- Lifting eye for a forklift tine, on the foot of a 1077 kg robot arm. Four per arm, 80 a year.
- Datum: the arm's centre plane and the underside of its foot.
- Tine: up to 120 x 50 mm, centred 320 mm out and 160 mm up, passing parallel to the centre plane.
- The eye stands on a steel pad whose top is 47.9 mm up and reaches from 330 to 376 mm out.
- Inward, the foot's cone comes out to about 200 mm at a height of 106 mm and recedes above that. Outward and upward the space is free.
- Worst lift: two diagonal eyes carry everything, 5.3 kN each.

The tine sits 33 mm inward of the pad's middle, so the eye has to lean over from a narrow heel. A flat profile does this in one cut: S355 plate, 25.4 mm thick, plasma-cut and welded to its pad.

The slot is 132 x 62 mm with 8 mm corners, 6 mm clear all round the largest tine. A bar of 31 mm remains above it, one of at least 28 mm below it, and 49 mm at the sides. The outline runs from 205 to 435 mm out, and the inner lower corner is rounded by 10 mm, beside the cone.

The heel, 30 x 25.4 mm, is among the most heavily loaded places. Pull gives 5300 / 762 = 7 MPa. Bending over 33 mm gives 46, so 53 MPa in all. The weld there has to run right round. The top bar, bent over 132 mm, sees only about 20 MPa.

CAD program (OpenSCAD, mm):

```openscad
// Fork eye. x outward from the arm's middle, y up.

$fn = 96;
eps = 0.01;

DECK_T = 15.88;
FOOT_T = 32;
EYE_T = 25.4;
EYE_Y = [205, 435];
EYE_Z = [98, 222];
EYE_SLOT = [132, 62];
EYE_PAD = [110, 330, 376];
CORNER_R = 10;
SLOT_R = 8;

a = EYE_Y[0];
b = EYE_Y[1];
low = EYE_Z[0];
top = EYE_Z[1];
heel = FOOT_T + DECK_T;

function unit(v) = v / norm(v);

// Arc that rounds the outer corner c between p and q, counterclockwise.
function corner(p, c, q, r) =
    let (
        u = unit(p - c),
        v = unit(q - c),
        half = acos(u * v) / 2,
        centre = c + unit(u + v) * r / sin(half),
        start = atan2(u[0], -u[1]),
        sweep = 180 - 2 * half,
        steps = ceil($fn * sweep / 360)
    )
    [for (i = [0 : steps])
        let (t = start + sweep * i / steps)
        centre + r * [cos(t), sin(t)]];

module outline() {
    top_in = [a, top];
    low_in = [a, low + 6];
    neck = [EYE_PAD[1] - 24, low];
    heel_out = [EYE_PAD[2] - 8, heel];
    low_out = [b, low];
    top_out = [b, top];

    polygon(concat(
        corner(top_out, top_in, low_in, CORNER_R),
        corner(top_in, low_in, neck, CORNER_R),
        [
            neck,
            [EYE_PAD[1] + 8, heel + 18],
            [EYE_PAD[1] + 8, heel],
            heel_out
        ],
        corner(heel_out, low_out, top_out, CORNER_R),
        corner(low_out, top_out, top_in, CORNER_R)
    ));
}

module slot() {
    translate([(a + b) / 2, (low + top) / 2])
        offset(r = SLOT_R)
            square([EYE_SLOT[0] - 2 * SLOT_R, EYE_SLOT[1] - 2 * SLOT_R], center = true);
}

difference() {
    linear_extrude(height = EYE_T)
        outline();
    translate([0, 0, -eps])
        linear_extrude(height = EYE_T + 2 * eps)
            slot();
}
```
